Top half of a belt-worn control box, which carries its touch screen. 100 a year, in dry use; expect drops and thumbs pressing on the glass.

Origin at the middle of the box, z up from its base. The lower half ends at z = 28 with a 2.2 mm wall. Its rounded outline is 128 x 95 mm, plus a lobe at one end that makes it 159 long; in the lobe a round socket, 15 mm across, lies along y at x = -84, z = 18.5, with a nut, 16 mm across flats, behind the wall from y = -23.8 to -18.8. Screws of M2.5 x 8 come up through the lower half at x = ±30, y = ±40, where its posts end at z = 26.

The screen module is 105.5 x 67.2 x 5 mm and centred; 98 x 55 mm of it must be seen and touched. The box may be 42 mm high. The screen has to stay with this half when the box is opened.

One hundred a year doesn't pay for a mould of this size, so it is powder printed in PA12. The show face lies down in the printer, where the surface comes out finest.

The top is at z = 38 and 3 mm thick, since it takes the thumb's pressure round the window. The window is 98 x 55 mm, which leaves the module a rim of 3.75 mm at its ends and 6.1 mm at its sides for bonding. A thumb on the glass pushes the module away from this rim, so the bond alone holds it. If one end took all of a 50 N push, its 67.2 x 3.75 mm would see 0.2 MPa; a flexible adhesive holds 1 MPa and more. The window's edge is chamfered by 1.2 mm, so a finger reaches the border of the picture. A frame 2.5 mm deep inside locates the module with 0.2 mm play all round.

A lip drops 1.5 mm into the lower half with 0.2 mm play and keeps the walls in line. Four 8 mm bosses come down to z = 26 to meet the posts, and hold inserts for the M2.5 screws, so the box can be opened many times. Over the socket and its nut the lip is cut away. This cut is 19.5 mm across, which clears the nut's corners, 18.5 mm across, by 0.5 mm, but runs 0.25 mm past the seam. Right through the wall it would leave a slit 4.4 mm long, so it starts 1.5 mm behind the wall's face. Outer edges are rounded by 2.5 mm.

The part in CadQuery (millimetres):

```python
"""Upper shell."""

import cadquery as cq

UNIT_OUTLINE = [(-62, 42.5, 5), (-49, 42.5, 30), (-29, 47.5, 50), (29, 47.5, 50), (59.5, 40, 9), (60.5, 18, 25), (64.5, 7, 20), (64.5, -7, 20), (60.5, -18, 25), (59.5, -40, 9),
                (29, -47.5, 50), (-32, -47.5, 50), (-53, -41, 40), (-94.5, -41, 17), (-94.5, -16, 5), (-79, -16, 14), (-66.5, -7, 11)]
UNIT_H, UNIT_SEAM, UNIT_WALL, UNIT_EDGE, UNIT_LIP, BEZEL = 38, 28, 2.2, 2.5, 1.5, 3  # heights of box and seam, wall, radius of the edges, depth of the lip, thickness of the top
WINDOW_L = 98
WINDOW_W = 55
SCREEN_L = 105.5
SCREEN_W = 67.2
UNIT_SCREWS, UNIT_BOSS_D = [(x, y) for x in (-30, 30) for y in (-40, 40)], 8
SOCKET = cq.Plane(origin=(-84, -13.8, 18.5), xDir=(1, 0, 0), normal=(0, 1, 0))


def insert_holes(plane, points, thread, length):
    """For heat-set inserts, up from the plane."""
    return plane.pushPoints(points).circle((thread + 1) / 2).extrude(length + 1)


def unit_outline(inset=0):
    points = [cq.Vector(x, y, 0) for x, y, _ in UNIT_OUTLINE[::-1]]
    face = cq.Face.makeFromWires(cq.Wire.makePolygon(points, close=True))
    for x, y, radius in UNIT_OUTLINE:
        corner = min(face.Vertices(), key=lambda v: (v.Center() - cq.Vector(x, y, 0)).Length)
        face = face.fillet2D(radius, [corner])
    wire = face.outerWire()
    if inset:
        wire = wire.offset2D(-inset)[0]
    return cq.Sketch().face(wire)


def make_upper_shell():
    under = UNIT_H - BEZEL
    shell = (
        cq.Workplane("XY", origin=(0, 0, UNIT_SEAM))
        .placeSketch(unit_outline())
        .extrude(UNIT_H - UNIT_SEAM)
        .faces(">Z")
        .edges()
        .fillet(UNIT_EDGE)
    )
    lip = cq.Workplane("XY", origin=(0, 0, UNIT_SEAM - UNIT_LIP)).placeSketch(unit_outline(UNIT_WALL + 0.2)).extrude(UNIT_LIP)
    cavity = cq.Workplane("XY").placeSketch(unit_outline(UNIT_WALL + 1.4)).extrude(under)
    shell = shell.union(lip).cut(cavity)

    # clears the socket's nut; starts 1.5 behind the wall's face, which stays closed
    shell = shell.cut(cq.Workplane(SOCKET).workplane(offset=-3.7).circle(19.5 / 2).extrude(-12))

    # frame round the screen
    frame = (
        cq.Workplane("XY", origin=(0, 0, under))
        .rect(SCREEN_L + 3, SCREEN_W + 3)
        .rect(SCREEN_L + 0.4, SCREEN_W + 0.4)
        .extrude(-2.5)
    )
    shell = shell.union(frame)

    bosses = (
        cq.Workplane("XY", origin=(0, 0, UNIT_SEAM - 2))
        .pushPoints(UNIT_SCREWS)
        .circle(UNIT_BOSS_D / 2)
        .extrude(under - UNIT_SEAM + 2)
    )
    holes = insert_holes(cq.Workplane("XY", origin=(0, 0, UNIT_SEAM - 2)), UNIT_SCREWS, 2.5, 5)
    shell = shell.union(bosses).cut(holes)

    window = (
        cq.Workplane("XY", origin=(0, 0, under))
        .rect(WINDOW_L, WINDOW_W)
        .extrude(BEZEL)
        .edges("|Z")
        .fillet(1.5)
    )
    shell = shell.cut(window)
    rim = shell.faces(">Z").val().innerWires()[0].Edges()
    return shell.newObject(rim).chamfer(1.2)


result = make_upper_shell()
```
